Spent gas carrying silica powder sweeps past this screen on its way out of a wafer-coating head. Nitrogen must seep through the whole face so that powder does not settle.

Sizes in mm; x is outward and z up from the head's centre at bench level.
- The screen spans the inside corner of an L-shaped back, whose inner faces are at z = 4.9 and x = 59.6.
- Its long edges lie in two channels 1.6 wide: one along the lower face, with its mouth at x = 36 and its bottom at x = 31.7; one along the upright face, with its mouth at z = 28.5 and its bottom at z = 32.8.
- A 4.76 nitrogen tube runs behind it at x = 53.75, z = 8.5, and must not be touched.
- End plates stand 252 apart. The screen may be 350 K hotter than their frame.
- Nitrogen: about 5 L/min. The gas stream crosses the screen at right angles to its length.
- Surfaces reach 400 °C. Screens are renewed at cleaning as needed, so they must be cheap.
- 200 a year, without spares.

Because the screen is a wearing part, it is plain 0.3 mm 304 foil, laser cut, perforated by etching and rolled. It needs no frame, since its long edges lie in the channels.

The inside radius is 23 mm. At 20 mm the foil would cut into the nitrogen tube; at 23 it clears it by 0.6 mm and still leaves 3.8 mm flat at each edge for the channels. The curve has to be rolled in: bending flat foil to it strains the surface by 0.15 / 23.15 = 0.65%, past yield.

The slots are 0.3 × 14 mm and lie across the gas stream, in 26 rows of 15. Each row is shifted by half a pitch, so the 2 mm bridges of one row are covered by slots in the next and no lane between the plain ends goes unpurged. The outermost row at each edge lies inside its channel and is covered, which leaves 24 rows in the open. Nitrogen seeps out at 83,300 mm³/s / 1,512 mm² = 0.055 m/s, reckoned cold.

At 250.5 mm long it has 1.5 mm of end play, but at 350 K it grows by 250.5 × 350 × 0.0000175 = 1.53 mm and would just jam between the end plates. It must be cut to 250.2 mm, which gives 1.8 mm of end play.

The model, in CadQuery:

```python
"""Vent screen."""

import cadquery as cq

RISER_Y = 134
RISER_INSET = 8
SHIELD_L = 2 * (RISER_Y - RISER_INSET)
GROWTH = 1.5  # end play between the end plates; must become 1.8 for a screen 350 K hotter than their frame
FLOAT_L = SHIELD_L - GROWTH
BACK_T = 0.8
SCREEN_T = 0.3
ON_BACK = (BACK_T + SCREEN_T) / 2
VENT_LIP, VENT_X, VENT_Z, VENT_TOP = 32.5, 60, 4.5, 32
VENT_SCREEN = [(VENT_LIP, VENT_Z + ON_BACK), (VENT_X - ON_BACK, VENT_Z + ON_BACK), (VENT_X - ON_BACK, VENT_TOP)]
VENT_SCREEN_R = 23
PORE_W, PORE_L, PORE_PITCH, PORE_STEP, PORE_COUNT, SCREEN_MARGIN = 0.3, 14, 1.5, 16, 15, 3


def folded(line, thickness, radius, length):
    """A sheet bent along a middle line, with that inside radius."""
    (x0, z0), (x1, _), (_, z1) = line
    half = thickness / 2
    bend_x, bend_z = x1 - radius - half, z0 + radius + half
    return (
        cq.Workplane("XZ")
        .moveTo(x0, z0 - half)
        .lineTo(bend_x, z0 - half)
        .tangentArcPoint((x1 + half, bend_z), relative=False)
        .lineTo(x1 + half, z1)
        .lineTo(x1 - half, z1)
        .lineTo(x1 - half, bend_z)
        .tangentArcPoint((bend_x, z0 + half), relative=False)
        .lineTo(x0, z0 + half)
        .close()
        .extrude(length / 2, both=True)
    )


def pore_rows(width):
    """Each row's place across the flat foil, and its stagger along it."""
    count = int((width - 2 * SCREEN_MARGIN) / PORE_PITCH) + 1
    return [(width / 2 + (k - (count - 1) / 2) * PORE_PITCH, (-1) ** k * PORE_STEP / 4) for k in range(count)]


line = VENT_SCREEN
radius = VENT_SCREEN_R

middle_r = radius + SCREEN_T / 2
corner_x, corner_z = line[1]
path = (
    cq.Workplane("XZ")
    .moveTo(*line[0])
    .lineTo(corner_x - middle_r, corner_z)
    .tangentArcPoint((corner_x, corner_z + middle_r), relative=False)
    .lineTo(*line[2])
    .wire()
    .val()
)

pores = cq.Workplane()
width = path.Length()
for at, stagger in pore_rows(width):
    origin = path.positionAt(at / width) + cq.Vector(0, stagger, 0)
    row = (
        cq.Workplane(cq.Plane(origin, xDir=(0, 1, 0), normal=path.tangentAt(at / width)))
        .workplane(offset=-PORE_W / 2)
        .rarray(PORE_STEP, 1, PORE_COUNT, 1)
        .rect(PORE_L, 2 * SCREEN_T)
        .extrude(PORE_W)
    )
    pores = pores.add(row)

result = folded(line, SCREEN_T, radius, FLOAT_L).cut(pores)
```
